We need 400 pistons a year for ball locks in a robot tool changer, each with the cam that drives the balls. From the tool face (Z = 0) the 56 mm bore runs from Z = -13.3 to -33, and the cover's 32 mm guide from Z = -12 to 22.5; the stroke is 11 mm between these stops. Eight 12 mm balls sit at Z = 11. Forward, the four diagonal ones must stand 3 mm out of a 48 mm boss and pull a tool with 45 degree seats by 3,500 N at 0.5 MPa; back, they must sink inside. The other four rest with their centres at 20 mm radius and must rise 1 mm on the way back, pushing with 750 N. A 25 mm spring standing at Z = -34 gives 198 N at 36 mm long (locked) and 291 N at 27 mm (released). A 3 mm dowel, 20 mm off the axis and in line with one of the other four balls, runs in the cover to stop rotation. Lock air enters at Z = -31. Allow 100 N of seal drag and friction of 0.14, for a million strokes.

Hard balls rolling under load for a million strokes need a hard surface, so piston, rod and cam are one piece of 16MnCr5: turned, milled, case-hardened and ground.

At 0.5 MPa, air and spring leave 1,330 N on the cam. Through a 7 degree taper that pulls 1,330 / tan 15° / tan 53° = about 3,750 N. A 40 degree lead ahead of the taper gives the travel that sinks the balls, and a short parallel land between them stops a ball's load from driving the cam back. The balls run in 13 mm grooves that hug them.

The other four balls have ramps facing the opposite way, at 14 degrees, which turn the 440 N left on release into about 820 N of push. The piston's back is stepped, so air has room to enter when it stands on the floor. A deep pocket takes the spring up inside the rod, and the dowel is pressed 5 mm into the piston's front. The inside corners of the piston, its grooves and the spring pocket are rounded for the quench. The 1.5 mm steps where the other four balls' flats end, at Z = 6, are still drawn sharp and could crack there: they must get a radius of 0.8 mm before the part is made, which clears the balls.

The part in CadQuery (millimetres):

```python
"""Piston. Forward, the notches' ramps and tracks press the diagonal balls out and lock; back, the lobes press the other four out and push the tool off."""

from math import cos, radians, sin, sqrt, tan
import cadquery as cq

EDGE = 0.3  # chamfer on the edges that a hand meets
CYLINDER_D = 56
CYLINDER_DEPTH = 33
REGISTER_Z = -12
SPRING_SEAT_D = 26
DRILL_POINT = 140
GUIDE_D = 32
BALL_COUNT = 8
SPIGOT_Z = REGISTER_Z
DOWEL_R = 20
DOWEL_PRESS = 5
DOWEL_SEAT_D = 2.98
DOWEL_PILOT_D = 2.8
DOWEL_PILOT_DEPTH = 5.7
STROKE = 11
CAM_Z, CAM_D, CAM_EDGE_R = 22, 30, 0.5
CAM_L, ROD_D, ROD_LEAD_ANGLE = 4, GUIDE_D - 0.1, 30  # behind its nose the cam widens to the rod
CUP_D, CUP_DEPTH, CUP_CHAMFER, CENTRE_D = 15, 9.5, 0.7, 2.5
NOTCH_W, NOTCH_R, NOTCH_FLOOR = 12.4, 2, 10
LEAD_ANGLE, CROWN_R, LAND_R, LAND_END, LAND_BLEND_R, LOCK_ANGLE = 40, 3, 14.8, 8, 8, 7  # depths from the cam's face
TRACK_D, TRACK_DEPTH = 13, 3  # from the crown on, each diagonal ball runs in a groove that hugs it
PUSH_ANGLE, CREST_R, PUSH_FLOOR, PUSH_END = 14, 6, 14, 16  # push-off ramp, which rounds over into the nose
NECK_DEPTH, NECK_START, NECK_END = 0.5, 15, 17.5  # the tracks run out here, and it leads the rod seal past the push-off flats
UNDERCUT_W, UNDERCUT_DEPTH = 2, 0.6  # run-out for the grinding wheel
PISTON_D, PISTON_Z, PISTON_T, PISTON_LEAD = CYLINDER_D - 0.1, -13, 6.5, 0.4
COLLAR_D, STEP_D, STEP_Z, HEEL_D = 36, 51, -21, 33  # leave the air room at both stops
HEEL_Z = STROKE - CYLINDER_DEPTH
STEP_R = 0.8  # in the piston's inside corners, for the quench
PISTON_GROOVE_D, PISTON_GROOVE_W, PISTON_GROOVE_R = 51.6, 3.3, 0.5
SPRING_POCKET_Z = 4
BALL_ANGLES = [k * 360 / BALL_COUNT for k in range(BALL_COUNT)]
PUSH_ANGLES, PULL_ANGLES = BALL_ANGLES[0::2], BALL_ANGLES[1::2]
LAND_START = (LAND_R - NOTCH_FLOOR) / tan(radians(LEAD_ANGLE)) + CROWN_R * tan(radians(LEAD_ANGLE / 2))
LAND_BLEND = LAND_BLEND_R * tan(radians(LOCK_ANGLE / 2))
CREST_END = (CAM_EDGE_R + CREST_R * sin(radians(PUSH_ANGLE)), CAM_D / 2 - CREST_R * (1 - cos(radians(PUSH_ANGLE))))  # depth, radius
PUSH_START = CREST_END[0] + (CREST_END[1] - PUSH_FLOOR) / tan(radians(PUSH_ANGLE))
PISTON_GROOVE_Z = PISTON_Z - PISTON_T / 2


def point_of(d, angle=DRILL_POINT):
    """Length of a drill's point."""
    return d / 2 / tan(radians(angle / 2))


def outline(corners):
    """A sketch within corners (x, y) or (x, y, radius)."""
    points = [corner[:2] for corner in corners]
    sketch = cq.Sketch().polygon(points + points[:1])
    for x, y, radius in (corner for corner in corners if len(corner) == 3):
        sketch = sketch.reset().vertices(cq.selectors.NearestToPointSelector((x, y, 0))).fillet(radius)
    return sketch.reset()


def turned(profile):
    """The solid that a profile of (radius, z) sweeps about Z."""
    return cq.Workplane("XZ").placeSketch(outline(profile)).revolve(360, (0, 0, 0), (0, 1, 0))


def drilled(d, depth):
    """A blind hole from z = 0 down, with the drill's point."""
    return turned([(0, 0), (d / 2, 0), (d / 2, -depth), (0, -depth - point_of(d))])


def crown_point(angle):
    """The point of a crown where it leans so far from the land: (radius, z)."""
    return LAND_R - CROWN_R * (1 - cos(radians(angle))), CAM_Z - LAND_START + CROWN_R * sin(radians(angle))


def taper_point(depth):
    """The floor of a locking taper so far behind the cam's face: (radius, z)."""
    return LAND_R + (depth - LAND_END) * tan(radians(LOCK_ANGLE)), CAM_Z - depth


rod, cam, rim, cup = ROD_D / 2, CAM_D / 2, PISTON_D / 2, CUP_D / 2
back, cup_z = PISTON_Z - PISTON_T, CAM_Z - CUP_DEPTH
centre_z = cup_z - point_of(CUP_D - CENTRE_D)
groove = (PISTON_GROOVE_Z + PISTON_GROOVE_W / 2, PISTON_GROOVE_Z - PISTON_GROOVE_W / 2)
blank = turned([(0, centre_z - point_of(CENTRE_D, 60)), (CENTRE_D / 2, centre_z), (cup, cup_z), (cup, CAM_Z - CUP_CHAMFER), (cup + CUP_CHAMFER, CAM_Z),
                (cam, CAM_Z, CAM_EDGE_R), (cam, CAM_Z - CAM_L), (rod, CAM_Z - CAM_L - (rod - cam) / tan(radians(ROD_LEAD_ANGLE))), (rod, CAM_Z - NECK_START),
                (rod - NECK_DEPTH, CAM_Z - PUSH_END), (rod, CAM_Z - NECK_END), (rod, SPIGOT_Z + UNDERCUT_W),
                (rod - UNDERCUT_DEPTH, SPIGOT_Z + UNDERCUT_W, PISTON_GROOVE_R), (rod - UNDERCUT_DEPTH, SPIGOT_Z, PISTON_GROOVE_R),
                (COLLAR_D / 2, SPIGOT_Z), (COLLAR_D / 2, PISTON_Z, STEP_R),
                (rim - PISTON_LEAD, PISTON_Z), (rim, PISTON_Z - PISTON_LEAD), (rim, groove[0]), (PISTON_GROOVE_D / 2, groove[0], PISTON_GROOVE_R),
                (PISTON_GROOVE_D / 2, groove[1], PISTON_GROOVE_R), (rim, groove[1]), (rim, back + PISTON_LEAD), (rim - PISTON_LEAD, back), (STEP_D / 2, back, STEP_R),
                (STEP_D / 2, STEP_Z), (HEEL_D / 2, STEP_Z, STEP_R), (HEEL_D / 2, HEEL_Z), (SPRING_SEAT_D / 2 + EDGE, HEEL_Z), (SPRING_SEAT_D / 2, HEEL_Z + EDGE),
                (SPRING_SEAT_D / 2, SPRING_POCKET_Z, STEP_R), (0, SPRING_POCKET_Z)])

section = cq.Sketch().rect(NOTCH_W, NOTCH_W).vertices().fillet(NOTCH_R).reset()
notch = (
    cq.Workplane("XY")
    .placeSketch(*[
        section.moved(cq.Location((floor + NOTCH_W / 2, 0, CAM_Z - (floor - NOTCH_FLOOR) / tan(radians(LEAD_ANGLE)))))
        for floor in (NOTCH_FLOOR, rod + 1)
    ])
    .loft(ruled=True)
)

crown_start = crown_point(LEAD_ANGLE)
path = (
    cq.Workplane("XZ")
    .moveTo(*crown_start)
    .threePointArc(crown_point(LEAD_ANGLE / 2), (LAND_R, CAM_Z - LAND_START))
    .lineTo(LAND_R, CAM_Z - LAND_END + LAND_BLEND)
    .tangentArcPoint(taper_point(LAND_END + LAND_BLEND * cos(radians(LOCK_ANGLE))), relative=False)
    .lineTo(*taper_point(PUSH_END))
    .wire()
)
track_w = 2 * sqrt(TRACK_DEPTH * (TRACK_D - TRACK_DEPTH))
track = (
    cq.Workplane(cq.Plane(
        origin=(crown_start[0], 0, crown_start[1]),
        xDir=(0, 1, 0),
        normal=(-sin(radians(LEAD_ANGLE)), 0, cos(radians(LEAD_ANGLE))),
    ))
    .moveTo(-track_w / 2, -TRACK_DEPTH)
    .threePointArc((0, 0), (track_w / 2, -TRACK_DEPTH))
    .close()
    .sweep(path, transition="transformed")
)

crest = (cam, CAM_Z - CAM_EDGE_R)
flat = (
    cq.Workplane("XZ")
    .moveTo(*crest)
    .lineTo(rod + 1, crest[1])
    .lineTo(rod + 1, CAM_Z - PUSH_END)
    .lineTo(PUSH_FLOOR, CAM_Z - PUSH_END)
    .lineTo(PUSH_FLOOR, CAM_Z - PUSH_START)
    .lineTo(CREST_END[1], CAM_Z - CREST_END[0])
    .tangentArcPoint(crest, relative=False)
    .close()
    .extrude(rod * 0.6, both=True)
)

pilot = drilled(DOWEL_PILOT_D, DOWEL_PILOT_DEPTH).translate((DOWEL_R, 0, PISTON_Z))
seat = cq.Workplane("XY", origin=(DOWEL_R, 0, PISTON_Z)).circle(DOWEL_SEAT_D / 2).extrude(-DOWEL_PRESS)

piston = blank
for angle in PULL_ANGLES:
    piston = piston.cut(notch.rotate((0, 0, 0), (0, 0, 1), angle))
    piston = piston.cut(track.rotate((0, 0, 0), (0, 0, 1), angle))
for angle in PUSH_ANGLES:
    piston = piston.cut(flat.rotate((0, 0, 0), (0, 0, 1), angle))
piston = piston.cut(pilot).cut(seat)

result = piston
```
